- Carries a stepper motor's rotor and drives a belt pulley; 10,000 a year.
- Datum: the motor's mounting face; plus is towards the pulley.
- Pulley: 12 mm bore, from +8 to +31.5 mm, driven by a Woodruff key 4 x 6.5 (DIN 6888) centred at +19. The key must stay in the shaft when the pulley comes off.
- Bearings: 15 mm bore, 11 mm wide, from -3.5 to -14.5 and from -80.5 to -91.5 mm. A 1 mm spacer, 21 mm across, lies inboard of each.
- Rotor pack: from -18.1 to -76.1 mm. Toothed iron halves with 19.9 mm bores, each with a tab 2.95 mm wide and 1 mm high, slide on by hand. Between them sit two ring magnets, magnetised along the axis, which the shaft must not short.
- Loads: 4.2 N m; 100 N sideways at +16 mm; 175 N outward, 30 N inward.

A carbon steel shaft would carry flux from one side of each magnet to the other, so I use 303 stainless, which is non-magnetic and turns well.

The diameters step down from a 24 mm collar, so everything goes on from its own end. The 19.85 mm core leaves the rotor halves 0.05 mm of play for adhesive. They stop against the collar, which is 2.6 mm thick, and no press force reaches a magnet. One groove, 3 mm wide and 1.2 mm deep, runs the length of the core and keys all the tabs in line.

The journals are ground for a press fit at 15 mm, and the end is 12 h6. Reliefs 0.2 mm deep at the shoulders let the grinding wheel run out. The one behind the 12 mm end leaves 11.6 mm, which the belt bends at only 12 MPa.

The key seat is 5 mm deep and cut to the tight 4 P9 width, so the key stays put. The 7 mm round core beside it would alone carry the torque at 62 MPa.

The model, in build123d:

```python
"""Shaft."""

from build123d import *

FRONT_L = 14.5
STATOR_L = 66
LEAD_IN = 0.5
UNDERCUT, RUN_OUT_W = 0.2, 0.8  # reliefs at turned and ground shoulders
SPIGOT_H = 3
ROTOR_BORE = 19.9
SHAFT_D, SHAFT_L, SHAFT_PLAY = 12, 30, 0.01  # shaft end 12 h6
BEARING_BORE = 15
BEARING_W = 11
JOURNAL_D = BEARING_BORE + 0.01
CORE_D, SHAFT_COLLAR_D = ROTOR_BORE - 0.05, 24  # the rotor halves slide on by hand, up to the collar, and are bonded
SPACER_T = 1
GROOVE_W, GROOVE_DEPTH = 3, 1.2
KEY_W = 4
KEY_D = 16
KEY_SEAT = 5
KEY_Z = 19
KEY_SEAT_W = KEY_W - 0.03  # 4 P9, the tight seat of DIN 6888
STATOR_FRONT, STATOR_REAR = -FRONT_L, -FRONT_L - STATOR_L
STATOR_MID = (STATOR_FRONT + STATOR_REAR) / 2
ROTOR_FRONT = STATOR_FRONT - SPIGOT_H - 0.6  # the collar's rear face, where the rotor pack starts
CORE_FRONT, CORE_REAR = STATOR_FRONT - SPACER_T, STATOR_REAR + SPACER_T
JOURNAL_FRONT, JOURNAL_REAR = STATOR_FRONT + BEARING_W + LEAD_IN, STATOR_REAR - BEARING_W - LEAD_IN
UP = (Align.CENTER, Align.CENTER, Align.MIN)
OUTWARD = (Align.MIN, Align.CENTER)


def section(*corners):
    """Half section to revolve about z; each corner is (radius, z) or (radius, z, fillet radius)."""
    with BuildSketch(Plane.XZ) as half:
        Polygon(*[c[:2] for c in corners], align=None)
        for r, z, radius in (c for c in corners if len(c) == 3):
            fillet(half.vertices().sort_by_distance((r, z, 0))[0], radius)
    return half.sketch


def ring(outside, bore, length, edge=0):
    with BuildPart() as part:
        Cylinder(outside / 2, length, align=UP)
        Hole(bore / 2)
        if edge:
            chamfer(part.edges().filter_by(GeomType.CIRCLE), edge)
    return part.part


end, journal, core, collar, c = (SHAFT_D - SHAFT_PLAY) / 2, JOURNAL_D / 2, CORE_D / 2, SHAFT_COLLAR_D / 2, LEAD_IN
with BuildPart() as shaft:
    revolve(section((0, JOURNAL_REAR), (journal - c, JOURNAL_REAR), (journal, JOURNAL_REAR + c), (journal, CORE_REAR), (core - c, CORE_REAR), (core, CORE_REAR + c),
                    (core, ROTOR_FRONT), (collar, ROTOR_FRONT), (collar, CORE_FRONT - c), (collar - c, CORE_FRONT),
                    (journal, CORE_FRONT), (journal, JOURNAL_FRONT - c), (journal - c, JOURNAL_FRONT),
                    (end, JOURNAL_FRONT), (end, SHAFT_L - c), (end - c, SHAFT_L), (0, SHAFT_L)))
    for d, z in ((JOURNAL_D, CORE_REAR - RUN_OUT_W), (CORE_D, ROTOR_FRONT - RUN_OUT_W), (JOURNAL_D, CORE_FRONT), (2 * end, JOURNAL_FRONT)):
        add(Pos(Z=z) * ring(SHAFT_COLLAR_D, d - 2 * UNDERCUT, RUN_OUT_W), mode=Mode.SUBTRACT)
    with Locations((core - GROOVE_DEPTH, 0, STATOR_MID)):  # groove for the rotor sheets' tabs
        Box(collar, GROOVE_W, STATOR_L, align=(*OUTWARD, Align.CENTER), mode=Mode.SUBTRACT)
    with Locations((SHAFT_D / 2 - KEY_SEAT + KEY_D / 2, 0, KEY_Z)):
        Cylinder(KEY_D / 2, KEY_SEAT_W, rotation=(90, 0, 0), mode=Mode.SUBTRACT)

result = shaft.part
```
